Two of these join a plastic lid to the rear edge of a household dust station, one at each hinge. Along the hinge's axis, from its outer face, the housing's knuckles fill 0 to 7 mm and 21 to 28 mm with bores of 2.48, and the lid's knuckle lies between them with a bore of 2.70; the outer end is open for assembly from the side. The lid swings 100° a few times a month, and a hand that pushes it past its stop with 10 N puts about 100 N across each hinge. The pin must not creep out, in a dry room, and 100,000 are needed a year.

The pin must stay fixed in the housing while the lid turns on it. A shank of 2.5 mm does both: it presses into the 2.48 bores and leaves 0.2 in the lid's 2.70. It is 28 mm long, so it is held at both ends and ends flush inside.

If 100 N acts across the lid's knuckle and the housing reacts at the middles of its own, the pin bends with 50 × 7.1 = 355 N mm. Over a section modulus of 1.53 mm³ that is about 230 MPa, which suits cold-worked low-carbon steel but would rule out plastic.

At 100,000 a year I have it headed from wire in one blow, with no chips. The head, 4 across and 1 high, sets the depth; a knurl under it bites into the plastic and stops the pin from creeping. A plain shank would have only 0.02 of press, too little to rely on in moulded bores. So a straight knurl is rolled on the first 5 mm under the head, 2.6 over its crests; it bites 0.06 a side and stays within the outer knuckle, clear of the lid. Its 24 grooves leave room for the plastic that the crests push aside. The tip has a 0.3 chamfer to find the bores, and zinc keeps off rust.

The model, in CadQuery:

```python
"""Hinge pin. Its head stands on z = 0, the outer face of the housing's knuckle; the shank runs inward, to -z, and is knurled under the head."""

import cadquery as cq

HINGE_PIN_D = 2.5
HINGE_PIN_L = 28
HINGE_PIN_HEAD = (4, 1)
KNURL = (2.6, 5)  # diameter over the crests, and length; it ends within the housing's outer knuckle
GROOVES = (24, 0.13)  # number, and depth from the crests; at 90 degrees they displace what the crests gain

head = HINGE_PIN_HEAD
shank = (HINGE_PIN_D, HINGE_PIN_L)
crest, knurl_end = KNURL[0] / 2, -KNURL[1]
count, depth = GROOVES

pin = (
    cq.Workplane("XZ")
    .polyline([
        (0, -shank[1]),
        (shank[0] / 2 - 0.3, -shank[1]),
        (shank[0] / 2, 0.3 - shank[1]),
        (shank[0] / 2, knurl_end),
        (crest, knurl_end),
        (crest, 0),
        (head[0] / 2, 0),
        (head[0] / 2, head[1]),
        (0, head[1]),
    ])
    .close()
    .revolve(360, (0, 0, 0), (0, 1, 0))
    .faces(">Z")
    .edges()
    .fillet(0.6)
)

groove = (
    cq.Workplane("XY")
    .polyline([(-depth, 0), (0.02, -depth - 0.02), (0.02, depth + 0.02)])
    .close()
    .extrude(knurl_end)
)
grooves = (
    cq.Workplane("XY")
    .polarArray(crest, 0, 360, count)
    .eachpoint(lambda loc: groove.val().moved(loc))
)

result = pin.cut(grooves)
```
